The robot's name sits on a small plate on top of its body, just ahead of the buttons.

- It lies in a flat recess 1 mm deep. Seen from above, the recess is a segment of a circle: radius 72.8 mm, closed by a straight edge 28.2 mm from the circle's centre, with both corners rounded to 3.8 mm.
- The recess has no holes, and nothing may stick through the cover below.
- The plate should be easy to see and feel as a separate piece, with an even gap round it.
- Indoor use: wiping with a damp cloth, and hands resting on it. No other load.
- One robot takes one plate; 20 robots are built a year.

A flat outline with no load calls for sheet, not a printed part. ABS sheet of 1.5 mm is cut on a router in one pass and glued into the recess, since there is nowhere for a screw. A laser would melt the edge, and ABS gives off poisonous fumes under it, hydrogen cyanide among them.

The outline is the recess drawn in by 0.8 mm: radius 72 mm, straight edge 29 mm from the centre, corners of 3 mm. That leaves the same gap all round and takes up small errors in a printed cover without the plate binding.

In a recess 1 mm deep the plate stands 0.5 mm proud, enough to show and feel its edge, but too little to catch a cloth.

A blank plate wouldn't show the robot's name, so "Mobile robot with arm and gripper" is engraved 0.3 mm deep in the top face, on the same router with a 0.5 mm cutter, before the plate is glued in. It stands in two lines of capitals nearly 6 mm high, with 1.2 mm of sheet left under them. They read from the front of the robot, since the netbook behind the buttons hides the plate from the back.

The part in build123d (millimetres):

```python
"""Name plate. Its underside is on z = 0 and its circle's centre at x = -19, y = 0; the straight edge faces +x, toward the buttons."""

from build123d import *

BROW_X = -19
BADGE_R = 72
BADGE_X = -48
BADGE_T = 1.5
NAME = [("MOBILE ROBOT WITH", -57), ("ARM AND GRIPPER", -69)]     # each line and its x
NAME_SIZE, NAME_DEPTH = 8, 0.3
CUT = Mode.SUBTRACT


def window(xs, ys, r=0):
    """A rectangle between two x and two y."""
    with BuildSketch() as s:
        with Locations((sum(xs) / 2, sum(ys) / 2)):
            size = abs(xs[1] - xs[0]), abs(ys[1] - ys[0])
            RectangleRounded(*size, r) if r else Rectangle(*size)
    return s.sketch


def about(half, centre=0):
    return centre - half, centre + half


def badge_shape(more=0):
    with BuildSketch() as s:
        with Locations((BROW_X, 0)):
            Circle(BADGE_R + more)
        add(window((BADGE_X + more, 100), about(100)), mode=CUT)
        fillet([v for v in s.vertices() if abs(v.Y) > 1], 3 + more)
    return s.sketch


with BuildPart() as p:
    extrude(badge_shape(), amount=BADGE_T)
    # the engraved name reads from the front of the robot, with the letters' tops toward the buttons
    with BuildSketch(Plane.XY.offset(BADGE_T)):
        for line, x in NAME:
            with Locations((x, 0)):
                Text(line, font_size=NAME_SIZE, font_style=FontStyle.BOLD, rotation=-90)
    extrude(amount=-NAME_DEPTH, mode=CUT)

result = p.part
```
